A plastic lid closes a hatch in a robot's hood and is screwed down at two points inside the opening. This part provides one such point, hung from the hood. Sizes are from the opening's middle and down from the hood's outer surface.

- Hood: ABS, 3 mm thick, its opening's edge at 109 mm. The part may only show inside the opening, under the lid.
- Lid: the underside of its floor lies 14.9 mm down, with an M4 screw from above at 86 mm. Its flank runs from 106 mm at the rim to about 99 mm at the floor.
- Load: the screw squeezes the lid's foam seal and pulls the part upward with about 50 N.
- The thread must stand being undone at every service, and can't be held from below.
- 800 a year, two for each hood.

The hood's underside is 3 mm down and the lid's floor 14.9 mm, so the part is a strip with a step of 11.9 mm. It is laser-cut from 2 mm DC01, 16 mm wide, and bent twice. The step stands at the opening's edge, clear of the lid's flank.

The screw pulls 23 mm inside the step: 50 N x 23 mm = 1.15 N m. On 16 x 2 mm that is about 108 MPa, and DC01 begins to yield from about 140 MPa. Sheet of 1.5 mm would see 192 MPa and bend.

The outer leg runs 28 mm under the hood and is glued there. The pull tries to lever its far end off the ABS, but over that length the glue sees only about 1 MPa. No screw shows on the hood.

A pressed-in M4 nut, in a 5.4 mm hole, gives a steel thread that needs no spanner. The part is tumbled and zinc plated.

The part in CadQuery (millimetres):

```python
"""Tray tab. Bonded under the hood; the floor of the tray, which is the lid, is screwed down on its step.

Drawn upside down: z runs down from the top of the tray's rim, 2.9 mm above the hood's outer surface.
"""

import cadquery as cq

CLINCH = {4: 5.4, 5: 6.4, 6: 8.7}  # holes for self-clinching nuts
WALL = 3
TRAY_W = 234
TRAY_DEPTH = 16
TRAY_WALL = 1.8
TRAY_LAP = 8
TRAY_GASKET_SQUEEZED = 1.1
TRAY_SCREW_X = 86
THIN = 2
TAB_W = 16
TAB_TOE = 8


def round_off(body, point, radius):
    x, z = point
    return body.edges("|Y").edges(cq.selectors.NearestToPointSelector((x, 0, z))).fillet(radius)


def bore(body, points, z, diameter, reach=8):
    """Upright holes that reach so far up and down from a height."""
    holes = cq.Workplane("XY", origin=(0, 0, z)).pushPoints(points).circle(diameter / 2).extrude(reach, both=True)
    return body.cut(holes)


step, under_hood, under_tray = TRAY_W / 2 - TRAY_LAP, TRAY_WALL + TRAY_GASKET_SQUEEZED + WALL + THIN / 2, TRAY_DEPTH + TRAY_WALL + THIN / 2
half = THIN / 2
end, toe = step + 28, TRAY_SCREW_X - TAB_TOE

tab = (
    cq.Workplane("XZ")
    .polyline([
        (end, under_hood - half),
        (step - half, under_hood - half),
        (step - half, under_tray - half),
        (toe, under_tray - half),
        (toe, under_tray + half),
        (step + half, under_tray + half),
        (step + half, under_hood + half),
        (end, under_hood + half),
    ])
    .close()
    .extrude(TAB_W / 2, both=True)
)

# folded with an inside radius of one thickness
tab = round_off(tab, (step + half, under_hood + half), THIN)
tab = round_off(tab, (step - half, under_hood - half), 2 * THIN)
tab = round_off(tab, (step - half, under_tray - half), THIN)
tab = round_off(tab, (step + half, under_tray + half), 2 * THIN)

tab = bore(tab, [(TRAY_SCREW_X, 0)], under_tray, CLINCH[4])

result = tab
```
